Belt tension on a small conveyor lane is set by moving one shaft. Design the bearing housing that moves, one for each end of the shaft.

Datum: the shaft's axis in mid-position, on the flat steel side plate that the housing slides against. The bearing is 32 mm outside and 14 wide. It must slide in endways until it meets the plate. A 26 mm hole in the plate, round the datum, keeps it clear of the bearing's inner ring.

The plate has M4 nuts 40 and 62 mm from the axis, toward the lane's middle and level with it. In the same line, an M5 jack screw pushes the housing away from the middle; the bar that holds the screw begins 81 mm from the axis. Travel is 3 mm each way.

Free room: 20 mm out from the plate, 41 below the axis, 47 above, 36 on the side away from the bar. On that side, from 15 mm above the axis upward, a sheet guide leaves only 15 mm out from the plate. Load is 470 N, mostly toward the middle. Left and right ends alike, 360 a year.

The housing has to guide the bearing, slide 3 mm each way and give the jack screw something to push on. A plain bar does all three.

I saw 97 mm from 6061 flat bar of 44.45 x 14.29 mm. The thickness suits the 14 mm bearing and leaves over 5 mm of the room for screw heads, and the top and bottom faces need no machining. About 6 mm of metal remains round the bore at its thinnest. The bearing pressure is only 470 / (32 x 14) = 1 MPa, so aluminium is enough and quick to bore.

The bore is 32.015 mm, a sliding fit, with a 0.5 mm lead-in on the side where the bearing enters. It runs right through, so the side plate is the stop.

Two slots of 10.5 x 4.5 mm give an M4 screw its 3 mm each way. The tail ends 75 mm from the axis; moved fully inward it is still 3 mm short of the bar. The block is symmetrical about the slots' line, so one pattern fits both ends.

CAD program (FreeCAD, mm):

```python
"""Take-up block."""

import FreeCAD as App
import Part
from FreeCAD import Vector

CLEAR = {3: 3.4, 4: 4.5, 5: 5.5, 6: 6.6, 8: 9, 10: 11}
LEAD_IN = 0.5
BEARING_SLIP = 0.015
LANE_BEARING = (12, 32, 14, 17.5)
BLOCK_T = 14.287
BLOCK_H = 44.45
BLOCK_NOSE = 22
BLOCK_TAIL = 75
BLOCK_SCREWS = (40, 62)
TAKE_UP = 3


def slot(x, y, length, d, z, depth):
    """A slot along X, centred on x and y, from z up."""
    r = d / 2
    h = length / 2 - r
    a, b = Vector(x - h, y - r, z), Vector(x + h, y - r, z)
    c, e = Vector(x + h, y + r, z), Vector(x - h, y + r, z)
    wire = Part.Wire([
        Part.LineSegment(a, b).toShape(),
        Part.Arc(b, Vector(x + h + r, y, z), c).toShape(),
        Part.LineSegment(c, e).toShape(),
        Part.Arc(e, Vector(x - h - r, y, z), a).toShape(),
    ])
    return Part.Face(wire).extrude(Vector(0, 0, depth))


def lane_block(nose, tail):
    """The face on the side plate is z = 0, the shaft is on Z and the tail points along X. The bearing slides in it, up to the side plate."""
    seat = LANE_BEARING[1] + BEARING_SLIP
    block = Part.makeBox(nose + tail, BLOCK_H, BLOCK_T, Vector(-nose, -BLOCK_H / 2, -BLOCK_T))
    lead_in = Part.makeCone(seat / 2 + LEAD_IN, seat / 2, LEAD_IN, Vector(0, 0, -BLOCK_T))
    bore = Part.makeCylinder(seat / 2, BLOCK_T, Vector(0, 0, -BLOCK_T + LEAD_IN))
    return block.cut(bore.fuse(lead_in))


p = lane_block(BLOCK_NOSE, BLOCK_TAIL)
for x in BLOCK_SCREWS:
    p = p.cut(slot(x, 0, CLEAR[4] + 2 * TAKE_UP, CLEAR[4], -BLOCK_T - 1, BLOCK_T + 2))

result = p.removeSplitter()
Part.show(result)
```
